- Guards the hoses that climb the front of a machine column from a valve box to a tool changer: eight of 10 mm, which carry oil at up to 160 bar, with three thin leads.
- Heights count from the surface on which the column stands.
- Four pairs come in from the left at 350, 420, 490 and 560 mm. One pair leaves to the left at 2,920 mm and one at 3,600 mm. The others go on upward, to an arm at about 5,680 mm.
- The column has M10 threads on one vertical line, at 340, 1,100, 1,220, 2,960 and 4,800 mm.
- Room: 160 mm to the left of that line and 148 mm to the right. Between 3,035 and 3,275 mm, a rail's stop leaves only 84 mm in front of the column.
- Chips and coolant splash; the column travels at 20 m/min.
- 12 a year.

The hoses need a closed channel almost 5 m long that stays within 84 mm of the column. A hollow section does that without folding or welding: 220 x 80 x 3 mm, mild steel S235, sawn to 4,855 mm, drilled and painted. It clears the rail's stop by 4 mm.

It starts 5 mm above the column's base. Both ends stay open, so the hoses for the arm simply leave at the top.

Six holes of 40 mm in the left side let all four pairs in and two of them out again, one pair through each, with a lead in all but one. On bare edges of 3 mm steel, pulsing hoses would chafe through. So all six holes and the top rim are deburred and, before the tube goes on, lined with edging of NBR, a rubber that stands oil and coolant; 2 mm of it all round leaves 36 mm in each hole, enough for two hoses and a lead. The rear wall lies flat on the column and leaves no room behind it: along its rim, the edging's outer lip is cut off and the rest is glued on.

Five button-head M10 screws clamp only the rear wall, through 11 mm holes. In line with them, 18 mm holes in the front wall let the 17.5 mm heads and the key through. The screws therefore never squeeze the tube, and they come out from the front. The tube itself can't follow them: the rail's stop is 4 mm in front of it, and the hoses run through its side. It goes on before the rail, and comes off only once the hoses are drawn out and the rail is taken down.

The model, in FreeCAD:

```python
"""Hose duct.

z = 0 is its lower end, 5 above the surface on which the column stands; +y points at the column.
The levels below count from 1100 under that surface.
"""

import FreeCAD as App
import Part
from FreeCAD import Vector

X, Y, Z = Vector(1, 0, 0), Vector(0, 1, 0), Vector(0, 0, 1)

CLEARANCE = {5: 5.5, 6: 6.6, 8: 9, 10: 11, 12: 13.5, 16: 17.5, 20: 22, 24: 26, 30: 33}
HEAD = {5: 8.5, 6: 10, 8: 13, 10: 16, 12: 18, 16: 24, 20: 30, 24: 36, 30: 45}
SLIDE_TOP = 1100
COLUMN_Y = (230, 1570)
HOSE_DUCT, HOSE_DUCT_L = (220, 80, 3), 4855
HOSE_DUCT_AT = Vector(-1420, COLUMN_Y[0] - HOSE_DUCT[1] / 2, SLIDE_TOP + 5)
HOSE_DUCT_SCREW_D = 10
HOSE_DUCT_SCREW_LEVELS = (1440, 2200, 2320, 4060, 5900)
CHANGER_HOSES = {"changer swing": (1450, 4020), "pot tilt": (1520, 4700), "arm pull": (1590, None), "arm turn": (1660, None)}  # where each pair enters and leaves the hose duct


def rods(d, starts, way, length):
    """A cylinder from each start."""
    return [Part.makeCylinder(d / 2, length, start, way) for start in starts]


def rounded_bar(width, height, radius, length):
    """Rectangular bar along z, from z = 0, with rounded long edges."""
    bar = Part.makeBox(width, height, length, Vector(-width / 2, -height / 2, 0))
    return bar.makeFillet(radius, [e for e in bar.Edges if e.BoundBox.ZLength > length / 2])


def box_tube(width, height, wall, length):
    """Rectangular hollow section along z, from z = 0."""
    outside = rounded_bar(width, height, 2 * wall, length)
    inside = rounded_bar(width - 2 * wall, height - 2 * wall, wall, length)
    return outside.cut(inside)


width, height, wall = HOSE_DUCT
duct = box_tube(width, height, wall, HOSE_DUCT_L)

# Clearance holes in the back wall, and openings for the screw heads in the front wall
screw_levels = [z - HOSE_DUCT_AT.z for z in HOSE_DUCT_SCREW_LEVELS]
cuts = rods(CLEARANCE[HOSE_DUCT_SCREW_D], [Vector(0, height / 2 - 2 * wall, z) for z in screw_levels], Y, 3 * wall)
cuts += rods(HEAD[HOSE_DUCT_SCREW_D] + 2, [Vector(0, 0, z) for z in screw_levels], -Y, height)

# Hose holes in the side wall; rubber edging, 2 thick, lines them and leaves 36
hose_levels = [z - HOSE_DUCT_AT.z for levels in CHANGER_HOSES.values() for z in levels if z]
cuts += rods(40, [Vector(-width / 2 - wall, 0, z) for z in hose_levels], X, 3 * wall)

result = duct.cut(cuts)
Part.show(result)
```
